A servo stator of twelve teeth is to be wound one tooth at a time and then closed into a ring, and this sheet is one tooth's layer. All radii are from the motor axis. The ring shrinks into a 118 H6 aluminium bore. Inside it turns a ten-pole magnet rotor, 81 mm across and 81.5 over its band. Each tooth carries 26 turns of wire, 1.38 mm over the enamel, on 0.25 mm film. Dowels of 3 mm reach in from the frame to radius 57.5 and must key the ring at whichever tooth faces them. Insulating end caps stand on a 2 mm peg at radius 54.6. The field alternates at up to 250 Hz. The stack is 52 mm long; at 0.5 mm a sheet, that is 49.9 million sheets a year.

With nearly 50 million a year, every feature must come from the blanking die. The sheet is varnished M400-50A, 0.5 mm thick; thinner sheet would lose less at 250 Hz but need more strokes.

The tooth is 11 mm wide. The 10.4 mm between its tip and the yoke takes seven rows of wire and the film. The tip ends on a 41.2 mm radius, 0.7 mm from the magnets, and neighbouring tips leave a 2.9 mm slot mouth.

A round tongue of 1 mm radius on one side hooks into a groove on the next segment with 0.02 mm of play. Small grooves at the outer corners sink the seam welds below the surface, clear of the frame bore. The outside radius is 59.05 mm, which makes the ring 0.1 mm tight.

The dowel notch, 3.1 mm wide, and the peg hole lie on the tooth's centre line, where the flux parts to either side and the yoke carries least.

CAD program (build123d, mm):

```python
"""Stator lamination. A keyhole tongue hooks it to its neighbour, and the seam's weld lies in a groove. The notch takes the frame's dowels, the hole an end cap's peg."""

from math import cos, radians, sin, sqrt
from build123d import *

PLAY = 0.02
STAMPED_PLAY = 0.05
DOWEL_D = 3
STATOR_R = 59
SHRINK = 0.05  # a side, in a 118 H6 bore; the frame is heated to 130 C to take the stator
TEETH = 12
SHEET = 0.5
BORE_R = 41.2
TOOTH_W = 11
TIP_X = 42.4
TIP_ANGLE = 13
YOKE_X = 52.8
YOKE_Y = 12.4
TONGUE_AT, TONGUE_R, TONGUE_OUT, SEAM_R, BACK_NOTCH_X = 56.4, 1, 0.5, 0.6, 57.2
PEG_X = 54.6
PEG_D = 2
CUT = Mode.SUBTRACT


def polar(r, angle):
    return r * cos(radians(angle)), r * sin(radians(angle))


HALF_PITCH = 180 / TEETH
YOKE_R = sqrt(YOKE_X**2 + YOKE_Y**2)


def tooth_outline():
    """One tooth with its share of the yoke."""
    tip = polar(BORE_R, TIP_ANGLE)
    half = [tip, (tip[0] + 1, tip[1] + 0.25), (TIP_X, TOOTH_W / 2), (YOKE_X, TOOTH_W / 2), (YOKE_X, YOKE_Y),
            polar(YOKE_R, HALF_PITCH), polar(STATOR_R + SHRINK, HALF_PITCH)]
    other = [(x, -y) for x, y in half]
    with BuildSketch() as outline:
        with BuildLine():
            Polyline(*half)
            Polyline(*other)
            ThreePointArc(half[0], (BORE_R, 0), other[0])
            ThreePointArc(half[-1], (STATOR_R + SHRINK, 0), other[-1])
        make_face()
    return outline.sketch


tongue, groove = [Vector(TONGUE_AT, TONGUE_OUT).rotate(Axis.Z, side * HALF_PITCH) for side in (1, -1)]
with BuildPart() as lamination:
    with BuildSketch():
        add(tooth_outline())
        with Locations(tongue):
            Circle(TONGUE_R)
        with Locations(groove):
            Circle(TONGUE_R + PLAY, mode=CUT)
        with Locations(*[polar(STATOR_R + SHRINK, side * HALF_PITCH) for side in (1, -1)]):
            Circle(SEAM_R, mode=CUT)
        with Locations((BACK_NOTCH_X, 0)):
            RectangleRounded(2 * DOWEL_D, DOWEL_D + 2 * STAMPED_PLAY, 0.3, align=(Align.MIN, Align.CENTER), mode=CUT)
        with Locations((PEG_X, 0)):
            Circle(PEG_D / 2 + PLAY, mode=CUT)
    extrude(amount=SHEET, dir=(0, 0, 1))

result = lamination.part
```
